- Carries the blade shaft's two bearings under the floor of a mixer grinder jar, and joins floor to plastic base.
- Datum: underside of the steel floor, on the shaft's axis.
- Floor: flat at 0, with four M4 x 10 screws on a 47 mm circle, the first at 42 degrees; their heads bear at +1.6. Its raised centre has its underside at +6.4.
- Seal cap: its 26 mm brim must lie at +3.6, centred, under a gasket.
- Bushes: two, 8 x 12 x 8 mm with 16 x 2 mm flanges. The upper flange lies inside the cap, also on +3.6; the lower one's outer face is at -14.2.
- Base: deck with a 56.6 mm hole, underside at -2.5. Six crush ribs in the hole, their tips on a 55.92 mm circle, centre the base on the housing. An O-ring, 56 x 2.5 mm, must be squeezed to 2.0 mm under it. Three pegs, 3 mm wide, at 0, 120 and 240 degrees, start at 31.8 mm radius and reach -7.5.
- 18,000 rpm, 2 N m in a jam, warm bearings.
- 200,000 a year.

The bushes need a true bore and a way to lose heat, so this is an aluminium A380 die casting, turned where it matters. Table, brim recess and bore are cut in one chucking and share an axis.

The 56 mm table meets the steel floor metal on metal. It carries heat into the wet jar and fixes the gasket's squeeze. From the table the spigot drops to a flange at -4.5, which leaves the O-ring its 2.0 mm under the deck. The flange is 68 mm across, with three notches for the pegs.

A central boss, 28 mm across, lifts the brim's seat to +3.6. Its 0.7 mm rim centres the cap with 0.2 mm of play. The 12 mm bore ends at -12.2, so the lower bush's 2 mm flange finishes at -14.2.

Four pads reach down to -9 and give the screws 8.4 mm of thread. Elsewhere the walls are 2 to 3.6 mm, which suits casting; only the rim is thinner, turned down to 0.9 mm.

The part in FreeCAD (millimetres):

```python
"""Bush housing. Its table is screwed to the floor, metal on metal, and passes the bushes' heat into it. With stock: the casting before it is turned and tapped."""

import math

import FreeCAD as App
import Part
from FreeCAD import Vector

SHELL_T = 0.6
CONE_Z = 7
SCREWS, SCREW_R, SCREW_TURN = 4, 23.5, 42
M4 = 4
DECK_T = 2.5
PEG_W = 3
LUGS = 3
BUSH_D = 12
BODY_D, RIM_H, HUB_D, HUB_Z = 28, 0.7, 18, -12.2
TABLE_D = 56
CORD = 2.5
CORD_SQUEEZE = 0.5
FLANGE_Z = -DECK_T - (CORD - CORD_SQUEEZE)
FLANGE_D, WALL, PAD_D, PAD_Z, NOTCH_R = 68, 3, 9, -9, 31.5
GASKET_T = 3
SQUEEZE = 0.7
CUP_T = 0.5
BRIM_D = 26
BRIM_PLAY = 0.2
SEAT_Z = CONE_Z - SHELL_T - (GASKET_T - SQUEEZE) - CUP_T
SCREW_ANGLES = [math.radians(SCREW_TURN + i * 360 / SCREWS) for i in range(SCREWS)]
SCREW_PLACES = [Vector(SCREW_R * math.cos(a), SCREW_R * math.sin(a), 0) for a in SCREW_ANGLES]
ORIGIN, AXIS = Vector(0, 0, 0), Vector(0, 0, 1)


def make_ring(bore, outside, thickness):
    return Part.makeCylinder(outside / 2, thickness).cut(Part.makeCylinder(bore / 2, thickness))


def make_turned(points, radii):
    """Revolve a profile of (x, z) points, each corner rounded by its radius."""
    corners = [Vector(x, 0, z) for x, z in points]
    rounds = []
    for i, (corner, radius) in enumerate(zip(corners, radii)):
        back = (corners[i - 1] - corner).normalize()
        ahead = (corners[(i + 1) % len(corners)] - corner).normalize()
        half = back.getAngle(ahead) / 2
        length = radius / math.tan(half)
        middle = corner + (back + ahead).normalize() * (radius / math.sin(half) - radius)
        rounds.append((corner + back * length, middle, corner + ahead * length))

    edges = []
    for i, (start, middle, end) in enumerate(rounds):
        edges.append(Part.LineSegment(rounds[i - 1][2], start).toShape())
        if radii[i]:
            edges.append(Part.Arc(start, middle, end).toShape())
    return Part.Face(Part.Wire(edges)).revolve(ORIGIN, AXIS, 360)


def make_rectangle(length, width, centre):
    x, y = length / 2, width / 2
    corners = [(-x, -y), (x, -y), (x, y), (-x, y), (-x, -y)]
    return Part.makePolygon([centre + Vector(px, py, 0) for px, py in corners])


stock = 0

bore, brim, body = BUSH_D / 2, (BRIM_D + BRIM_PLAY) / 2 - stock, BODY_D / 2 + stock
table, flange, hub, lean = TABLE_D / 2 + stock, FLANGE_D / 2 + stock, HUB_D / 2, stock / 3
seat, rim, ledge, end = SEAT_Z + stock, SEAT_Z + RIM_H + stock, FLANGE_Z + stock, HUB_Z - stock
cored = [(bore - stock / 2, end), (bore - 1.3 * stock, ledge), (bore - stock / 2, seat)]
bored = [(bore + 0.5, end), (bore, end + 0.5), (bore, seat - 0.5), (bore + 0.5, seat)]
inside = cored if stock else bored
top = [(brim - lean, seat), (brim, rim), (body, rim), (body + lean, stock), (table - 0.3, stock), (table, stock - 0.3), (table + lean, ledge), (flange, ledge)]
under = [(flange - lean, FLANGE_Z - WALL), (TABLE_D / 2 - 2.1, FLANGE_Z - WALL), (TABLE_D / 2 - 2.5, -WALL),
         (BODY_D / 2 - 1.6, -WALL), (BODY_D / 2 - 2, SEAT_Z - WALL), (hub + 0.6, SEAT_Z - WALL), (hub, end)]
points = inside + top + under
radii = [0] * len(inside) + [0.2, 0, 0, 0.8, 0, 0, 0.4, 0] + [0, 0.8, 0.8, 0.8, 0.8, 0.8, 0]

housing = make_turned(points, radii)

# four pads for the floor screws, which end inside the spigot's wall
pad = make_turned(
    [
        (0, PAD_Z), (PAD_D / 2 - 0.2, PAD_Z), (PAD_D / 2, -WALL),
        (PAD_D / 2 + 1, -WALL), (PAD_D / 2 + 1, 0.4 - WALL), (0, 0.4 - WALL),
    ],
    [0, 0, 0.8, 0, 0, 0],
)
ring = make_ring(TABLE_D - 2, FLANGE_D, -FLANGE_Z).translated(Vector(0, 0, FLANGE_Z - 1))
pads = [pad.translated(place).cut(ring) for place in SCREW_PLACES]
housing = housing.multiFuse(pads).removeSplitter()

# notches for the base's pegs
spread = 2 * (2 * WALL) * math.tan(math.radians(2))
notch_top = Vector(NOTCH_R + WALL, 0, FLANGE_Z + 0.5)
notch = Part.makeLoft(
    [
        make_rectangle(2 * WALL, PEG_W + 0.2, notch_top),
        make_rectangle(2 * WALL + spread, PEG_W + 0.2 + spread, notch_top - Vector(0, 0, 2 * WALL)),
    ],
    True,
    True,
)
for i in range(LUGS):
    housing = housing.cut(notch.rotated(ORIGIN, AXIS, i * 360 / LUGS))

if not stock:
    for place in SCREW_PLACES:
        housing = housing.cut(Part.makeCylinder(M4 / 2, -2 * HUB_Z, place + Vector(0, 0, HUB_Z)))

result = housing
Part.show(result)
```
